Insulator for two 200 A, 600 V terminals in a meter box; 20,000 a year. Datum: box centre line (x), meter centre (y), back wall (z), in mm.

- Terminals: M6 bolts at (36.5, ±36.5). Tangs 25 wide, 6 thick, front face z 89, pointing outward at 45°. Their tails end 10 behind the bolt, over a rib 25 x 4.8, 12 deep.
- Each bolt clamps through a steel sleeve, 10 x 16, behind the tang. Round its rear end sits a disc spring, 20 across, 1.1 high; then washers and bolt head, to z 56.5.
- Loads: 31 N·m turning a tang; 450 N per terminal, in or out.
- Wall: M5 thread at (36.5, 0), 3.2 long, for a 55 screw. Conical pits at (15.5, ±48), 10 across, 2.5 deep.
- An earthed connector, y -33.5 to 23.5, has a hook at x 13.4 to 15, z 43 to 46.5, and must hold the block inward.
- Creepage 12.7.

The block must insulate, stay hard beside warm terminals and take 31 N·m. I press it from BMC, a glass-filled polyester, cored from behind for even walls, with 0.5 degree draft. The pad in the middle juts 10 mm past the outer face beneath it, so the mould needs a side core there.

The tangs seat at z 83 on a floor 14.9 mm thick. The 16 mm sleeve outreaches it by 1.1 mm, so the bolt clamps only metal and the disc spring holds the tang down.

Each rib drops into a slot 12.5 mm deep with 0.2 mm play. Over 25 x 12 mm the torque gives about 25 MPa peak. The pocket wall stands 1.2 mm off the tang's flank, so its thin tip isn't loaded.

Two cones in the pits, 96 mm apart, pass 323 N each to the wall. One screw, seated at z 51 in a well, passes through the whole thread in the wall.

A rail 46 mm high, x 10.4 to 13.1 at its top, fits inside the hook. Cross fins lengthen the creepage between the terminals.

CAD program (build123d, mm):

```python
"""Right block."""

from build123d import *

CENTRE, JAW_PITCH = 223, 73
POLE = JAW_PITCH / 2
LUG_ANGLE, LUG_W, LUG_TAIL, LUG_END, TANG = 45, 25, 10, 40, 6
LUG_FACE = 89
KEY_W, KEY_H, KEY_R, KEY_NECK = 4.8, 12, 0.6, 8  # a rib under the tang's tail takes the tang's torque deep into the block
FLANK_GAP = 1.2  # the tang swings clear of the pocket wall's thin tip while the rib takes up its play
SLEEVE_D, SLEEVE_L = 10, 16  # the M6 bolt clamps metal only, through sleeve and tang
DISC_H = 1.1
M5_CLEAR = 5.5
PLAY = 0.2
WIDE_PLAY = 0.3
DRAFT, BLOCK_H, BLOCK_END, SEAT, FLOOR = 0.5, 88.5, 56.8, LUG_FACE - TANG, SLEEVE_L - DISC_H
BLOCK_HALF = [(23.7, 11), (16.3, 16), (16.3, BLOCK_END), (40.5, BLOCK_END), (52.8, 44.5), (52.8, 12), (50.5, 11)]
LEDGES = [(15, 60), (12, 42.5), (10, 32)]  # inner edge, height
BUTTRESS_X, BUTTRESS_Y, BUTTRESS_H = 60, 16, 36
PANELS, PANEL_DEEP, PANEL_RIM = [(24, 35), (38, 49)], 4, 3  # sunk in the buttress
PAD_HALF, PAD_TOP, PAD_UNDER, PAD_ROOT = [(24.5, 9.6), (50, 9.6), (60, 7.6)], 91.5, 84, 70
FINS, FIN_T = [(25, 55, 7.9, 94.5), (21, 51.5, 15.5, 95.5)], 2.2  # from x, to x, y, top
RECESS_FROM, PEGS, PEG_D, PEG_TOP = 26.5, [(-10.5, 10.3), (-10.5, -7)], 3.4, 94.5
WELL_D, FIFTH_D, FIFTH_AT = 11, 4, 50.8
WELL_FLOOR, WELL_T, WELL_CORE = 51, 8, 8
PIT_D, PIT_H = 5, 2.5  # two cones on each block sit in blind pits of the back wall and keep it from turning
TENON_D, TENON_H, TENONS = PIT_D + 2 * (PIT_H - PLAY), 2.2, [(15.5, y) for y in (-48, 48)]
CORE = [(21, 19), (30, 10), (46, 10), (48, 16), (48, 42.5), (38.5, 52), (21, 52)]
LEDGE_CORES = [(20, 27, 20, 54), (15, 27, 40, 27)]  # from x, to x, half length, height
NEUTRAL_AT = 218
NEUTRAL_L = 57
RAIL_FROM, RAIL_TO, RAIL_TOP = 10, 13.5, 46
UP, DOWN = (Align.CENTER, Align.CENTER, Align.MIN), (Align.CENTER, Align.CENTER, Align.MAX)


def drafted(points, z0, z1, taper=DRAFT):
    with BuildSketch(Plane.XY.offset(z0)) as outline:
        Polygon(*points, align=None)
    extrude(outline.sketch, z1 - z0, dir=(0, 0, 1), taper=taper)


def rectangle(x0, x1, y0, y1):
    return [(x0, y0), (x1, y0), (x1, y1), (x0, y1)]


def block_cores():
    """The hollows that open toward the wall."""
    with BuildPart() as cores:
        drafted(CORE, 0, SEAT - FLOOR)
        for x0, x1, half, height in LEDGE_CORES:
            drafted(rectangle(x0, x1, -half, half), 0, height)
        mirror(about=Plane.XZ)
        with BuildSketch(), Locations((POLE, 0)):
            Circle(WELL_CORE / 2)
        extrude(amount=WELL_FLOOR - WELL_T, taper=DRAFT)
        for y0, y1 in PANELS:
            drafted(rectangle(BUTTRESS_X - PANEL_DEEP, BUTTRESS_X + PANEL_DEEP, y0, y1), 0, BUTTRESS_H - PANEL_RIM)
    return cores.part


def whole(half):
    return [(x, -y) for x, y in half] + half[::-1]

seat = Pos(POLE, POLE, SEAT) * Rot(0, 0, LUG_ANGLE)
with BuildPart() as pocket:  # for the tang, its key and the sleeve
    with BuildSketch(seat):
        with Locations((-LUG_TAIL - PLAY, 0)):
            Rectangle(LUG_END, LUG_W + 2 * WIDE_PLAY, align=(Align.MIN, Align.CENTER))
        Rectangle(LUG_END, LUG_W + 2 * FLANK_GAP, align=(Align.MIN, Align.CENTER))
    extrude(amount=TANG, taper=-1)
    drafted(rectangle(RECESS_FROM, BUTTRESS_X, POLE - LUG_W / 2, POLE + LUG_W / 2), SEAT, LUG_FACE, -1)
    for x, y in PEGS:  # one stands beside the tang, one behind its tail
        with BuildSketch(Pos(POLE + x, POLE + y, SEAT)):
            Circle(PEG_D / 2)
        extrude(amount=TANG, taper=1, mode=Mode.SUBTRACT)
    with BuildSketch(seat):
        with Locations((KEY_W / 2 - LUG_TAIL, 0)):
            RectangleRounded(KEY_W + 2 * PLAY, LUG_W + 2 * WIDE_PLAY, KEY_R)
        Rectangle(LUG_TAIL - KEY_W, KEY_NECK, align=(Align.MAX, Align.CENTER))
    extrude(amount=KEY_H + 0.5, dir=(0, 0, -1), taper=DRAFT)
    with BuildSketch(seat):
        Circle(SLEEVE_D / 2 + WIDE_PLAY)
    extrude(amount=FLOOR, dir=(0, 0, -1), taper=DRAFT)
    mirror(about=Plane.XZ)
with BuildPart() as block:
    drafted(whole(PAD_HALF), PAD_ROOT, PAD_TOP)
    split(bisect_by=Plane((PAD_HALF[-1][0], 0, PAD_UNDER), z_dir=(-1, 0, 1)))
    drafted(whole(BLOCK_HALF), 0, BLOCK_H)
    for x, height in LEDGES:
        drafted(rectangle(x, POLE, -BLOCK_END, BLOCK_END), 0, height)
    drafted(rectangle(POLE, BUTTRESS_X, BUTTRESS_Y, BLOCK_END), 0, BUTTRESS_H)
    drafted(rectangle(RAIL_FROM, RAIL_TO, *[NEUTRAL_AT - CENTRE + s * NEUTRAL_L / 2 for s in (-1, 1)]), 0, RAIL_TOP)
    with Locations(*TENONS):
        Cone(TENON_D / 2 - TENON_H, TENON_D / 2, TENON_H, align=DOWN)
    for s in (-1, 1):
        for x0, x1, y, top in FINS:  # they lengthen the creepage from line to load
            drafted(rectangle(x0, x1, s * y - FIN_T / 2, s * y + FIN_T / 2), BLOCK_H, top, 2)
    add(pocket.part, mode=Mode.SUBTRACT)
    with Locations(*[(POLE + x, s * (POLE + y), SEAT) for x, y in PEGS for s in (-1, 1)]):
        Cone(PEG_D / 2, PEG_D / 2 - 0.3, PEG_TOP - SEAT, align=UP)
    fillet(block.edges().filter_by(GeomType.CIRCLE).group_by(Axis.Z)[-1], 1)
    for x, d, depth in ((POLE, WELL_D, PAD_TOP - WELL_FLOOR), (FIFTH_AT, FIFTH_D, 2 * FIFTH_D)):
        with BuildSketch(Pos(x, 0, PAD_TOP) * Rot(180, 0, 0)):
            Circle(d / 2)
        extrude(amount=depth, taper=DRAFT, mode=Mode.SUBTRACT)
    with Locations((POLE, 0, WELL_FLOOR)):
        Cylinder(M5_CLEAR / 2, WELL_T, align=DOWN, mode=Mode.SUBTRACT)
    add(block_cores(), mode=Mode.SUBTRACT)

result = block.part
```
